Eight of these guide the sliding plates of a tracked robot's idlers, four to a plate, and a ninth is the journal at the tip of its lift screw: ninety a year. The greased plate is 12.7 mm thick with slots 14.5 mm wide, and slides up to 28 mm in mud and water; an M8 button-head screw with a 14 mm head clamps each guide to the frame, while the track's 3.9 kN pull acts 81 mm outside the middle of the plate's thickness, so that two guides 102 mm from the other pair must hold it down with about 1,550 N each. On the lift screw an M8 cap screw clamps the same piece, which turns at 750 rpm in an acetal disc, 12.7 mm thick with a 14.25 mm bore.

Both jobs need a metal sleeve that is clamped tight while something 12.7 mm thick moves round it. The body is therefore 13.2 mm long, which leaves 0.5 mm of play however hard the screw is tightened.

It is turned from stainless 304 bar, as plating would wear off where the plate rubs. The 14 mm body has a 9 mm bore for M8 and runs with 0.5 mm of play in the slot and 0.25 mm in the disc.

A screw head alone is no wider than the body and would hold nothing down, so a flange 26 mm across and 3 mm thick does it. Inside its 0.5 mm chamfer it bears on about 150 mm² beside the slot: 1,550 / 150 = 10 MPa. Where it leaves the body, half the load at a 2.4 mm lever gives 6 × 775 × 2.4 / (21.9 × 3²) = 57 MPa.

The part in CadQuery (millimetres):

```python
"""Guide bush."""

import cadquery as cq

PLATE_13 = 12.7
CLEAR = {3: 3.4, 4: 4.5, 5: 5.5, 6: 6.6, 8: 9, 10: 11, 16: 17}  # holes for screws
GUIDE_BUSH = (14, 26, 3)
GUIDE_GRIP = PLATE_13 + 0.5

result = (
    cq.Workplane("XY")
    .circle(GUIDE_BUSH[0] / 2)
    .extrude(GUIDE_GRIP)
    .faces("<Z")
    .edges()
    .chamfer(0.3)
    .faces(">Z")
    .workplane()
    .circle(GUIDE_BUSH[1] / 2)
    .extrude(GUIDE_BUSH[2])
    .edges(cq.selectors.RadiusNthSelector(-1))
    .chamfer(0.5)
    .faces(">Z")
    .workplane()
    .hole(CLEAR[8])
)
```
